Behind a motor's tachometer sits an encoder, and this part carries it in line with the shaft.

Take the floor of the rear housing's recess as datum, z rearward. The recess is 110 mm across and 2 deep, with four M4 threads on a 100 circle at 45°. Tie bolt washers limit the foot to 114 mm, and the rim of a cable grommet at 109°, up to z 3.5, limits it to 110 mm. Inside stand the tachometer, 72 across up to z 20.5, its plug up to z 26.5, and a 20 mm coupling from z 24 to 48. The coupling's set screws, at z 29 and 43, face 0°; the tachometer's leads leave at 180°, z 36.

The encoder has a 50 mm pilot, 3 long, and a 58 mm flange. Its spindle projects 18 mm from the flange face and enters the coupling's last 10 mm. Three M3 cleats on a 66 circle, at 30°, 150° and 270°, hold it.

Encoder mass is 0.2 kg, speed 1,500 rpm, temperature up to 100 °C. Quantity: 1,500 yearly.

The spindle must end at z 38, 10 mm inside the coupling's end at 48, so the encoder's seat lies at 38 + 18 = 56 mm.

A bell does this with one piece: a 110 mm foot, a wall about 6 mm thick and a 6 mm roof. The cast bore, 78 mm at its mouth, leaves at least 2.4 mm round the tachometer. Turning it from solid would waste most of the bar, so it is cast in a gravity die, in A356.

Alignment matters most, since the coupling must not wobble the encoder. The foot's register and the 50 mm pilot bore are therefore turned in one chucking.

One 22 mm hole goes right across at z 36 and makes two windows. The one at 0° spans z 25 to 47 and reaches both set screws; the opposite one lets the leads out.

The foot has four 4.5 mm clearance holes, and the roof three holes for the M3 cleat screws.

The model, in CadQuery:

```python
"""Encoder mount."""

import math
import cadquery as cq

SLIP = 0.03  # off the shaft of a spigot or slip fit
CLEARANCE = {3: 3.4, 4: 4.5, 5: 5.5, 6: 6.6, 8: 9}
DIE_STOCK = 1.5
BELL_FOOT_D = 110
BELL_FOOT_T = 6
BELL_D = 90
BELL_BORE = 78
BELL_L = 56
BELL_TOP_T = 6
BELL_CIRCLE = 100
WINDOW_D = 22
WINDOW_Z = 36
ENCODER_PILOT = 50
CLAMP_ANGLES = (30, 150, 270)
CLAMP_CIRCLE = 66
SWING = 260  # length of the cylinder that cuts both windows, well beyond the casting


def ring_of(circle, angles):
    """Places on a bolt circle."""
    return [(circle / 2 * math.cos(math.radians(a)), circle / 2 * math.sin(math.radians(a))) for a in angles]


DIAGONAL = (45, 135, 225, 315)
BELL_HOLES = ring_of(BELL_CIRCLE, DIAGONAL)
CLEAT_HOLES = ring_of(CLAMP_CIRCLE, CLAMP_ANGLES)
BELL = [
    (BELL_BORE - 4, 0),
    (BELL_FOOT_D - SLIP - 2 * 0.6, 0),
    (BELL_FOOT_D - SLIP, 0.6),
    (BELL_FOOT_D - SLIP, BELL_FOOT_T),
    (BELL_D + 1, BELL_FOOT_T),
    (BELL_D + 1, BELL_L),
    (ENCODER_PILOT + 2 * 0.5, BELL_L),
    (ENCODER_PILOT, BELL_L - 0.5),
    (ENCODER_PILOT, BELL_L - BELL_TOP_T - 4),
    (BELL_BORE - 12, BELL_L - BELL_TOP_T - 4),
]


def turned(corners):
    """A turned piece from the (diameter, z) corners of its half section."""
    points = [(d / 2, z) for d, z in corners]
    return cq.Workplane("XZ").polyline(points).close().revolve(360, (0, 0, 0), (0, 1, 0))


def bell_casting():
    """The encoder mount as it leaves the die, with its machining stock."""
    foot, top, roof = BELL_FOOT_D + 2 * DIE_STOCK, BELL_L + DIE_STOCK, BELL_L - BELL_TOP_T
    casting = turned([
        (BELL_BORE, -DIE_STOCK), (foot + 0.5, -DIE_STOCK), (foot, BELL_FOOT_T + 1), (BELL_D, BELL_FOOT_T + 1),
        (BELL_D - 2.7, top), (0, top), (0, roof), (BELL_BORE - 2.7, roof),
    ])

    def rim(diameter):
        return lambda e: e.geomType() == "CIRCLE" and abs(e.radius() - diameter / 2) < 1e-3

    return (
        casting
        .edges().filter(rim(BELL_D)).fillet(1)
        .edges().filter(rim(BELL_D - 2.7)).fillet(2)
        .edges().filter(rim(BELL_BORE - 2.7)).fillet(2)
    )


windows = cq.Workplane("YZ", origin=(0, 0, WINDOW_Z)).circle(WINDOW_D / 2).extrude(SWING / 2, both=True)

bell = (
    bell_casting()
    .intersect(turned(BELL))
    .cut(windows)
    .copyWorkplane(cq.Workplane("XY", origin=(0, 0, BELL_L)))
    .pushPoints(BELL_HOLES)
    .hole(CLEARANCE[4])
    .pushPoints(CLEAT_HOLES)
    .hole(3)
)

result = bell
```
